The middle of a mower's drive wheel needs a cover that hides the hub's screws and comes off by hand for service.
Datum: the outer face of the wheel's web, on the axle; z outward, mm.
1. The wheel's trim ring surrounds it: bore Ø73.6, its inner edge at z 4, flaring outward from z 11.
2. To clear: the axle screw's head, Ø9.5 up to z 5.4; and three screw heads, Ø8 and 3.1 high, on a radius of 16.
3. Nothing may stand beyond z 18, where the body's side ends.
4. It must stay on over bumps and in wet grass, and come off without tools.
5. It matches silver-painted trim.
6. Each mower has two, so 40,000 a year.

Bare fingers must get it off, so a bar 17 mm wide at its foot crosses the cap and stands 8 mm above the dished floor. Its top is at z 16, inside the limit.

ABS snaps and takes paint well, and at 40,000 a year it is injection moulded, with walls of about 2 mm. The skirt is 72.8 to 73 mm across, a loose fit in the 73.6 bore, and stands on the wheel's web, which sets its depth.

Three barbs, 8 mm wide, reach a radius of 37.3 mm and catch 0.5 mm under the ring's inner edge. Their lower flanks are shallow, so the cap pushes in easily. Their upper flanks slope at 45 degrees, so that a pull can free them. On an unbroken skirt, 1.6 mm thick and held by the rim 5.75 mm above the barbs' tips, that pull is far too hard for need 4: even an 8 mm strip of it takes 47 N to bend by 0.5 mm (E 2200 MPa), which with friction of 0.3 makes about 88 N a barb and 260 N for all three, against some 50 N from fingers on the bar. It also strains the ABS by about 3.6%, too much for repeated use. So the skirt is slit on both sides of each barb, from its foot up to the rim's underside at z 9, and these tongues are thinned to 0.8 mm from inside, with a radius of 0.4 mm at their roots. The barbs keep their catch of 0.5 mm, because the skirt's play in the bore, 0.3 mm to each side, can take more than half of it from one barb. A tongue takes 5.9 N to bend, which brings the pull to about 11 N a barb and 33 N for all three, and the strain to 1.8%, under the 2 to 3% at which ABS yields. The cap weighs about 14 g, so 33 N still holds it against bumps at over 200 times its weight. The floor's underside is at z 6, clear of the three screw heads, and the hollow bar spans the axle screw.

The part in build123d (millimetres):

```python
"""Centre cap. z runs outward along the axle; the brief's datum, the outer face of the wheel's web, is at z 7 here."""

import functools
import math
from build123d import *

THIN = 2.0
DRAFT = 1.0
HUBCAP_R = 36
HUBCAP_DISH, HUBCAP_Z = (28, 31.5), (15, 18, 23)  # the dish's floor and edge; the heights of floor, rim and bar
WEB = (4, 7)


def slope(degrees):
    return math.tan(math.radians(degrees))


def rectangle(x0, x1, y0, y1):
    return [(x0, y0), (x1, y0), (x1, y1), (x0, y1)]


def mitre(a, b):
    """The step that lies 1 from two faces with the normals a and b."""
    return (a + b) / (1 + a.dot(b))


def rounded(points, radii):
    """A closed wire through corners, each rounded to its radius."""
    p, edges, arcs = [Vector(v) for v in points], [], []
    for k, r in enumerate(radii):
        if not r:
            arcs.append([p[k]] * 3)
            continue
        a, b = (p[k - 1] - p[k]).normalized(), (p[(k + 1) % len(p)] - p[k]).normalized()
        half = math.radians(a.get_angle(b)) / 2
        arcs.append((p[k] + a * (r / math.tan(half)), p[k] + (a + b).normalized() * (r / math.sin(half) - r), p[k] + b * (r / math.tan(half))))
    for k, r in enumerate(radii):
        edges += [Edge.make_three_point_arc(*arcs[k])] if r else []
        edges.append(Edge.make_line(arcs[k][2], arcs[(k + 1) % len(p)][0]))
    return Wire(edges)


def grown(corners, radii, by, z):
    """The wire of a plan at height z, moved outward."""
    p = [Vector(c) for c in corners]
    radii = radii if isinstance(radii, (list, tuple)) else [radii] * len(p)
    hand = math.copysign(1, sum(p[k - 1].cross(p[k]).Z for k in range(len(p))))
    out = [(p[k] - p[k - 1]).cross(Vector(0, 0, hand)).normalized() for k in range(len(p))]
    turns = [(out[k], out[(k + 1) % len(p)]) for k in range(len(p))]
    return rounded([v + mitre(a, b) * by + Vector(0, 0, z) for v, (a, b) in zip(p, turns)],
                   [r and max(r + by * math.copysign(1, a.cross(b).Z * hand), 0.3) for r, (a, b) in zip(radii, turns)])


def prism(corners, root, tip, radii=0, grow=0.0, draft=DRAFT, plane=Plane.XY):
    """A plan drawn from its root to its tip, where it is smaller by the draft."""
    if not draft:
        return plane * Solid.extrude(Face(grown(corners, radii, grow, root)), (0, 0, tip - root))
    return plane * Solid.make_loft([grown(corners, radii, grow, root), grown(corners, radii, grow - abs(tip - root) * slope(draft), tip)], True)


def turned(profile, radii=None, x=0):
    """A profile of (r, z) revolved about an upright axis."""
    return Solid.revolve(Face(rounded([(x + r, 0, z) for r, z in profile], radii or [0] * len(profile))), 360, Axis((x, 0, 0), (0, 0, 1)))


def plus(*shapes):
    add(list(shapes), clean=False)


def minus(*shapes):
    add(list(shapes), mode=Mode.SUBTRACT, clean=False)


def hubcap_body(wall=0.0):
    """A dish with a rim, and the bar across it."""
    r, (inner, edge), (floor, rim, top) = HUBCAP_R + 0.4, HUBCAP_DISH, HUBCAP_Z
    dish = turned([(0, WEB[1] - wall), (r + 0.1 - 0.8 * wall, WEB[1] - wall), (r - 0.85 * wall, rim - wall), (edge + 0.35 * wall, rim - wall), (inner + 0.35 * wall, floor - wall), (0, floor - wall)])
    return [dish, prism(rectangle(2.5 - r, r - 2.5, -8.5, 8.5), floor - 1 - wall, top - wall, 2.5, -0.85 * wall, 10)]


@functools.cache
def make_hubcap():
    r = HUBCAP_R + 0.4
    with BuildPart() as cap:
        plus(*hubcap_body())
        minus(*hubcap_body(THIN))
        # Three barbs that catch under the trim ring's inner edge; their upper flanks slope at 45 degrees for a pull on the bar
        barb = turned([(r - 0.5, WEB[1]), (r + 0.2, WEB[1]), (r + 0.9, 10.1), (r + 0.9, 10.4), (r - 0.5, 11.8)]) & prism(rectangle(0, 50, -4, 4), 0, 20, draft=0)
        plus(*(barb.moved(Rot(0, 0, a)) for a in (90, 210, 330)))
        # Each barb rides on a tongue: the skirt is slit on both sides of it up to the rim, and thinned to 0.8 from inside
        foot, root = WEB[1] - 1, HUBCAP_Z[1] - THIN
        hollow = turned([(r - 3, foot), (r - 0.7, foot), (r - 0.8, root), (r - 3, root)], (0, 0, 0.4, 0)) & prism(rectangle(0, 50, -4.5, 4.5), 0, 20, draft=0)
        slits = [prism(rectangle(r - 3, r + 3, y - 0.65, y + 0.65), foot, root) for y in (-4.5, 4.5)]
        minus(*(cut.moved(Rot(0, 0, a)) for a in (90, 210, 330) for cut in (hollow, *slits)))
    return cap.part


result = make_hubcap()
```
